- Closes the top of an air-line lubricator, shows the oil drops and carries the metering needle.
- Heights from the body's boss face, 24.6 mm across.
- Body: recess 20.5 across, 0.8 deep, with O-ring 18 x 1; below it an M18x1 hole down to -7.
- Inside stands a drip nozzle, at most 10.8 across, narrowing from 10.4 at 7.7 to 7.2 at 10.5. Oil must rise round it. Drops fall from 4.2.
- On the nozzle sits a needle seat, 7 across, up to 14.0; it must not lift off by more than 0.5 mm.
- Needle: M5x0.8, collar 5.9 across with O-ring 4.5 x 1 in a 4.5 groove. The collar's top is at 17.3 when shut and must stop at 20.5. The needle must not come out upward.
- A knob's skirt, 10.7 inside, comes down to 19.3; its hub to 26.1.
- 1.0 MPa inside, proof 1.5; mineral oil; 5 to 50 °C.
- 100,000 a year.

Operators must see the drops through a wall that holds 1.0 MPa, so the dome is moulded in clear polycarbonate from a polished tool.

- **Wall:** about 1.9 mm round a 12.4 mm bore, which gives 1.0 × 6.2 / 1.9 = 3.3 MPa. The bore leaves 0.9 mm round the nozzle for the oil.
- **Thread and flange:** pressure lifts the dome with 20.5² × π/4 × 1.0 = 330 N, taken by 4.2 mm of M18x1. The 21.5 mm flange closes the 0.8 mm recess and squeezes the 1 mm cord by 20%. Side slides form this thread.
- **Shelf at 14.3:** it leaves the needle seat 0.3 mm of play. The hole in it is 6.7 mm, smaller than the seat, so the seat can't follow the needle up.
- **Needle bore:** about 6.1 mm, smooth, for the needle's O-ring.
- **M5 thread:** from 20.5 to 25.5. The needle goes in from below, and its collar stops under the thread, so nobody can unscrew it under pressure.
- **Neck:** at most 10.4 mm under the knob's skirt, which leaves it free to turn.

The part in OpenSCAD (millimetres):

```openscad
// Sight dome.

$fn = 96;

DOME_Z = 17.5;
DOME_THREAD = 18;
DOME_H = 25.5;
NEEDLE_Z = 27.1;
NEEDLE_THREAD = 5;
NEEDLE_PITCH = 0.8;
NEEDLE_COLLAR = 8.5;
NEEDLE_TURNS = 3;
NEEDLE_STOP = NEEDLE_Z + NEEDLE_COLLAR + NEEDLE_TURNS * NEEDLE_PITCH - DOME_Z;

module dome() {
    rotate_extrude()
        polygon([
            [6.3, -5.5],
            [DOME_THREAD / 2 - 0.5, -5.5],
            [DOME_THREAD / 2, -5],
            [DOME_THREAD / 2, 0],
            [10.75, 0],
            [10.75, 1.2],
            [8.15, 2.5],
            [8, 11.8],
            [5.6, 14.5],
            [5.2, 19],
            [5.1, DOME_H],
            [NEEDLE_THREAD / 2, DOME_H],
            [NEEDLE_THREAD / 2, NEEDLE_STOP],
            [3.03, NEEDLE_STOP],
            [3.09, 14.8],
            [3.35, 14.3],
            [4.1, 14.3],
            [4.2, 12.8],
            [6.1, 10.7]
        ]);
}

dome();
```
